One end of the pool cleaner's brush is driven; the other only needs something to turn on. It has to go in from outside the arm once the brush is in place, and come out again with a screwdriver.

Zero is the outer face of the brush's end cap, positive outward. The cap has a square socket, 7.9 mm at the mouth and 7.7 mm at its end, 10.5 mm deep. Behind it is a pilot hole for a 3.5 mm tapping screw, down to 28 mm. A fixed polyethylene bush lies from 0.5 to 7.5 mm, with a bore of 11.3 mm that opens to 11.45 mm outward. A turning gear passes at 18 mm, and a boss stands 13 mm from the axis.

The end carries up to 108 N when the robot rams a corner with it, at 67 rpm in sandy, chlorinated water. 20,000 a year.

Square, journal and head make one moulding, pushed through the bush into the cap and held by a long screw down the middle. Acetal runs quietly on polyethylene in water. The journal sees only 108 / (11 × 7) = 1.4 MPa.

The square is 7.6 mm at its tip and 7.8 mm at its root, 10 mm long, so it follows the socket's own taper with 0.1 mm of play and turns with the cap. The journal is 11 mm at the cap and widens slightly outward, as the bush does, which keeps about 0.3 mm of play for sand to wash through.

At 8 mm it steps up to a 17 mm head, which stands 0.5 mm off the bush and limits the brush's side play. The head ends at 16 mm, 2 mm short of the gear. A well 5 mm deep sinks the screw's head below that face. All the steps get smaller toward the cap, so the mould needs no slide.

CAD program (build123d, mm):

```python
"""Brush pivot."""

import math
from build123d import *

DRAFT = math.tan(math.radians(0.6))
ON_BASE = (Align.CENTER, Align.CENTER, Align.MIN)
MID_CLEAR = 3.9
GEAR_W = 8
INNER_GEARS_X = 130.5
CAP_X = 122.5
SQUARE = 7.6
SQUARE_L = 10
JOURNAL_D = 11
PIVOT_WELL = 5
BRUSH_BUSH_FLANGE = 17


def post(d, root, tip, mode=Mode.ADD):
    """A boss or cored hole, d across at the height tip, that widens toward the height root."""
    wide = d / 2 + DRAFT * abs(tip - root)
    with Locations((0, 0, min(root, tip))):
        Cone(*((wide, d / 2) if root < tip else (d / 2, wide)), abs(tip - root), align=ON_BASE, mode=mode)


def square(side, root, tip):
    """A drafted square, side across at the height tip."""
    with BuildPart() as body:
        for z, more in ((root, 2 * DRAFT * abs(tip - root)), (tip, 0)):
            with BuildSketch(Plane.XY.offset(z)):
                Rectangle(side + more, side + more)
        loft(ruled=True)
    return body.part


def brush_stub(head):
    """Journal and square of a brush end, under a head; z = 0 is the shoulder that meets the cap."""
    under = INNER_GEARS_X - CAP_X
    with BuildPart() as stub:
        add([head, square(SQUARE, 0, -SQUARE_L)])
        post(JOURNAL_D, under, 0)
        chamfer(stub.faces().sort_by(Axis.Z)[0].edges(), 0.5)
        post(MID_CLEAR - 0.2, -SQUARE_L, under + GEAR_W, Mode.SUBTRACT)
        post(12, under + GEAR_W, under + GEAR_W - PIVOT_WELL, Mode.SUBTRACT)
    return stub.part


with BuildPart() as collar:
    post(BRUSH_BUSH_FLANGE, INNER_GEARS_X + GEAR_W - CAP_X, INNER_GEARS_X - CAP_X)

result = brush_stub(collar.part)
```
